Please design the cylindrical shell of a 200 kW alternator, 300 a year. Datum is the rear ring's outer face, on the shaft axis; angles are from the top.

Two end rings, 554 mm across and 20 mm thick, stand 720 mm apart over their outer faces. Six bars inside, 60 degrees apart from the top, run from 165 to 625 mm and hold the 474 mm stator core. Cooling air passes between them and needs at least 30 mm round the core. A 12 mm pin at 340 mm goes through shell and bar into the core at each bar.

Four 150 mm2 leads come out at the top, behind the bars. A hand must reach the diodes, 40 to 82 mm from the datum, from either side, and air enters there too, under screwed covers 146 mm long. A cable clip needs an M6 thread at 640 mm, 56 degrees toward the cabinet.

Rated torque is 1,464 N m, with higher peaks in a short circuit.

The shell joins two rings, holds the stator against its torque and lets air and hands in. It is 6 mm S235, laser-cut flat with the side windows, rolled, and welded along its seam.

The outside is 554 mm, flush with the rings, and the length between them is 680 mm. The 542 mm bore leaves 34 mm round the core for air.

All windows end before the bars start at 165 mm. The two side windows are 118 mm long and span 38 degrees, about 180 mm, which admits a hand. They are centred 110 degrees from the top, each with four M6 threads for its cover. The leads leave through a 104 x 136 mm window on top, milled after welding; its 15 mm corners have no sharp notch.

Six pin holes are reamed together with the core. Rated torque puts 1,464 / 0.274 / 6 = 890 N on each, or 12 MPa on the 6 mm wall. That leaves room for short-circuit peaks, which are to be tested.

CAD program (FreeCAD, mm):

```python
"""Barrel."""

import math
import FreeCAD as App
import Part
from FreeCAD import Vector

SAE_D = 554
BARREL_X = 160
BARREL_L = 720
BARREL_D = SAE_D
BARREL_T = 6
RING_T = 20
LANDING_BARS = 6
ACCESS_X = 255
ACCESS_W = 118
ACCESS_ANGLE = 110
ACCESS_HALF = 19
ACCESS_SCREW = 22.5
STATOR_PIN_D = 12
STATOR_PIN_X = 500
LEAD_OUT, LEAD_OUT_X = (104, 136, 15), 110  # window in the barrel
BARREL_CLIP = (800, 56)
X = Vector(1, 0, 0)


def polar(r, angle):
    return r * math.cos(math.radians(angle)), r * math.sin(math.radians(angle))


def circle_of(d, count, start=0):
    return [polar(d / 2, start + 360 * k / count) for k in range(count)]


BARREL_BORE = BARREL_D - 2 * BARREL_T
LAND_WAYS = [Vector(0, u, v) for u, v in circle_of(2, LANDING_BARS, 90)]


def on_barrel(x, angle):
    """A place on the barrel's outside, at an angle from its top toward the cabinet, and the way out."""
    way = Vector(0, *polar(1, 90 + angle))
    return X * x + way * (BARREL_D / 2), way


def sector(x0, x1, angle, half):
    """What lies within half of that angle from the top, between x0 and x1."""
    corners = [(0, 0)] + [polar(BARREL_D, 90 + angle + a) for a in (-half, 0, half)]
    points = [Vector(x0, u, v) for u, v in corners]
    return Part.Face(Part.makePolygon(points + points[:1])).extrude(X * (x1 - x0))


def access_screws(middle, angle):
    return [on_barrel(middle + s * (ACCESS_W / 2 - 4), angle + t * ACCESS_SCREW) for s in (-1, 1) for t in (-1, 1)]


def make_barrel():
    """Between its two rings, from the rear face of the first; a window on each side lets air in, and a hand to the diodes."""
    middle = ACCESS_X - BARREL_X
    length = BARREL_L - 2 * RING_T
    barrel = Part.makeCylinder(BARREL_D / 2, length, X * RING_T, X)
    barrel = barrel.cut(Part.makeCylinder(BARREL_BORE / 2, length, X * RING_T, X))

    w, h, r = LEAD_OUT
    window = Part.makeBox(w, h, BARREL_D, Vector(LEAD_OUT_X - w / 2, -h / 2, 0))
    window = window.makeFillet(r, [e for e in window.Edges if e.BoundBox.ZLength > BARREL_D / 2])
    barrel = barrel.cut(window)

    for side in (-1, 1):
        barrel = barrel.cut(sector(middle - ACCESS_W / 2, middle + ACCESS_W / 2, side * ACCESS_ANGLE, ACCESS_HALF))
        for spot, way in access_screws(middle, side * ACCESS_ANGLE):
            barrel = barrel.cut(Part.makeCylinder(3, 2 * BARREL_T, spot, way * -1))

    for way in LAND_WAYS:
        barrel = barrel.cut(Part.makeCylinder(STATOR_PIN_D / 2, BARREL_D, X * (STATOR_PIN_X - BARREL_X), way))

    seat, way = on_barrel(BARREL_CLIP[0] - BARREL_X, BARREL_CLIP[1])
    return barrel.cut(Part.makeCylinder(3, 2 * BARREL_T, seat, way * -1))  # for the harness's clip


result = make_barrel()
Part.show(result)
```
